We need the floor of a small four-rotor camera craft; everything else bolts to it. Datum: midway between the motors, y aft.

- Motors at (±37, ±28), each on four M2 screws on a 9 mm circle, at 45° to its arm. The shaft and its 3 mm clip stick out 1.2 mm under the motor.
- Roof posts, M2: (±8.25, -37.5) and (±7, 28.5).
- Circuit board screws, M2: (±18.03, 0) and (0, ±18.03).
- Two upright camera plates stand in it with tabs 1.5 by 4.5 mm, long side fore and aft, at (±7.75, -30.1). Their sheet runs up to 0.1 mm over.
- An antenna hangs behind y = 32.

An arm must take 80 N at the motor, up or down, without staying bent. Propellers blow down over the arms. Aim for 16 g at most. Outdoor use, 1,000 a year. We can't get carbon laminate cut.

The 80 N at the motor decides this plate. With the arm's root about 28 mm from the motor axis, a section 5.5 by 2.5 mm has a modulus of 5.7 mm³. In 7075-T6 at 500 MPa that yields at 102 N; phenolic laminate would break at about a quarter of it.

Nose, arms and tail are one routed plate, so no joint sits at an arm's root. The arms run through the body as an X, with six windows between them; there the lever is longer but several strips share the load, which needs a test. Each arm has a flute 3 mm wide and 1.7 mm deep in its underside, from 15 to 3.4 mm inboard of the motor axis, where the moment is low. The mass should come to about 14 g, to be weighed.

A 5 mm hole clears each shaft and clip. The tab slots are 1.7 by 4.7 mm, with corners relieved by the round cutter so that square tabs seat. All screw holes are 2.2 mm.

CAD program (CadQuery, mm):

```python
"""Floor plate. Nose, arms and tail in one plate, drawn underside up."""

from math import cos, radians, sin, sqrt, tan
import cadquery as cq

SCREW_HOLE = 2.2
FLOOR_T = 2.5
MOTOR_X, MOTOR_Y = 37, 28
FRONT_ARM, REAR_ARM = (MOTOR_X, -MOTOR_Y, -30), (MOTOR_X, MOTOR_Y, 36)
ARM_W = 5.5
FLUTE_FROM, FLUTE_TO, FLUTE_W, FLUTE_DEEP = -15, -3.4, 3, 1.7  # in the arm's underside, where it bends least
MOTOR_PCD, MOTOR_RELIEF = 9, 5  # four M2 on a 9 mm circle, the standard of 11xx and 12xx motors
PAD = [(-9.5, ARM_W / 2, 3), (-5, 6, 2), (-1.6, 6, 1.5), (0.2, 5.1, 1.2), (2.4, 6.1, 1.5), (6.2, 5.5, 3), (11.4, 1.9, 1.5)]  # along, across, radius
PAD_WINDOW = [(5.3, 4.2, 1.1), (9.9, 1.1, 1.1), (9.9, -1.1, 1.1), (5.3, -4.2, 1.1)]
CUTTER_R = 0.6
FRONT_POST, REAR_POST = (8.25, -37.5), (7, 28.5)
NOSE_Y, NOSE_W, TAIL_Y, TAIL_W = -40.2, 21.5, 31.3, 19.5
FLOOR_WINDOWS = [[(4.4, -36, 1.1), (4.4, -24.5, 1.1), (2.5, -22.3, 1.1)],
                 [(2.6, -15.4, 2), (2.6, -20, 1.1), (8, -20, 1.1), (8, -14.5, 1.5), (0, -9.9, 1.5)],
                 [(0, 4.6, 1.5), (7, 9.7, 1.5), (7, 15.8, 1.5)],
                 [(7, 20.3, 1.5), (7, 25.5, 1.5), (0, 28.5, 1.5)]]
FLOOR_SIDE_WINDOW = [(2.7, -5, 1.5), (10.7, -9.6, 1.5), (15.5, -4.4, 1.5), (15.5, 3.7, 1.5), (12.3, 6.6, 1.5), (2.7, -0.4, 1.5)]  # the arms run on through the body as an X
CAMERA_W = 14
CHEEK_T = 1.5
TAB_Y, TAB_L, TAB_PLAY, RELIEF_INSET = -30.1, 4.5, 0.2, 0.2
BOARD_HOLES = 25.5
STACK_R = BOARD_HOLES / sqrt(2)


def outline(corners):
    """A polygon through (x, y, radius), rounded at each corner."""
    points = [cq.Vector(x, y) for x, y, _ in corners]
    wire = cq.Workplane("XY")
    for i, (_, _, r) in enumerate(corners):
        corner = points[i]
        back = (points[i - 1] - corner).normalized()
        ahead = (points[(i + 1) % len(points)] - corner).normalized()
        half_angle = back.getAngle(ahead) / 2
        start = corner + back * (r / tan(half_angle))
        middle = corner + (back + ahead).normalized() * (r / sin(half_angle) - r)
        end = corner + ahead * (r / tan(half_angle))
        wire = wire.lineTo(start.x, start.y) if i else wire.moveTo(start.x, start.y)
        wire = wire.threePointArc((middle.x, middle.y), (end.x, end.y))
    return wire.close()


def both_sides(half):
    """The corners of a left half, followed by their mirror images."""
    return half + [(-x, y, r) for x, y, r in reversed(half) if x]


def on_arm(arm, along, across):
    """x, y of a point given from the motor's axis, along the arm and across it."""
    x, y, heading = arm
    c, s = cos(radians(heading)), sin(radians(heading))
    return x + along * c - across * s, y + along * s + across * c


def arm_edge(arm, side, x):
    """y of the arm's forward (-1) or rear (1) edge at x."""
    return arm[1] + (x - arm[0]) * tan(radians(arm[2])) + side * ARM_W / 2 / cos(radians(arm[2]))


def tab_slot():
    """Takes a camera plate's tab at the sheet's greatest thickness, with the cutter's reliefs in its corners."""
    width, length = CHEEK_T + TAB_PLAY, TAB_L + TAB_PLAY
    return (
        cq.Workplane("XY")
        .rect(width, length)
        .extrude(FLOOR_T)
        .rarray(width - 2 * RELIEF_INSET, length - 2 * CUTTER_R + 0.1, 2, 2)
        .circle(CUTTER_R)
        .extrude(FLOOR_T)
    )


PAD_CORNERS = [(u, -v, r) for u, v, r in PAD] + PAD[::-1]
ARMS = [FRONT_ARM, (-MOTOR_X, -MOTOR_Y, 180 - FRONT_ARM[2]), (-MOTOR_X, MOTOR_Y, 180 - REAR_ARM[2]), REAR_ARM]
MOTOR_HOLES = [(MOTOR_PCD / 2 * cos(radians(a)), MOTOR_PCD / 2 * sin(radians(a))) for a in (45, 135, 225, 315)]
POSTS = [(side * x, y) for x, y in (FRONT_POST, REAR_POST) for side in (1, -1)]
STACK = [(STACK_R, 0), (0, STACK_R), (-STACK_R, 0), (0, -STACK_R)]
CHEEK_X = (CAMERA_W + CHEEK_T) / 2

front, rear = ([(*on_arm(arm, u, v), r) for u, v, r in PAD_CORNERS] for arm in (FRONT_ARM, REAR_ARM))
half = [(NOSE_W / 2, NOSE_Y, 2.5), (NOSE_W / 2, arm_edge(FRONT_ARM, -1, NOSE_W / 2), 2.5), *front,
        (12.5, arm_edge(FRONT_ARM, 1, 12.5), 1.5), (STACK_R + 4.2, 0, 3), (14, arm_edge(REAR_ARM, -1, 14), 2), *rear,
        (TAIL_W / 2, arm_edge(REAR_ARM, 1, TAIL_W / 2), 3), (TAIL_W / 2, TAIL_Y, 2.6)]

windows = [both_sides(window) for window in FLOOR_WINDOWS]
windows += [[(side * x, y, r) for x, y, r in FLOOR_SIDE_WINDOW] for side in (1, -1)]
windows += [[(*on_arm(arm, u, v), r) for u, v, r in PAD_WINDOW] for arm in ARMS]
screws = [on_arm(arm, u, v) for arm in ARMS for u, v in MOTOR_HOLES] + POSTS + STACK

plate = outline(both_sides(half)).extrude(FLOOR_T)
for window in windows:
    plate = plate.cut(outline(window).extrude(FLOOR_T))
for side in (1, -1):
    plate = plate.cut(tab_slot().translate((side * CHEEK_X, TAB_Y, 0)))
plate = plate.cut(
    cq.Workplane("XY").pushPoints([(x, y) for x, y, _ in ARMS]).circle(MOTOR_RELIEF / 2).extrude(FLOOR_T)
)
plate = plate.cut(cq.Workplane("XY").pushPoints(screws).circle(SCREW_HOLE / 2).extrude(FLOOR_T))
for arm in ARMS:
    flute = (
        cq.Workplane("XY", origin=(0, 0, FLOOR_T))
        .pushPoints([on_arm(arm, (FLUTE_FROM + FLUTE_TO) / 2, 0)])
        .slot2D(FLUTE_TO - FLUTE_FROM, FLUTE_W, arm[2])
        .extrude(-FLUTE_DEEP)
    )
    plate = plate.cut(flute)

result = plate
```
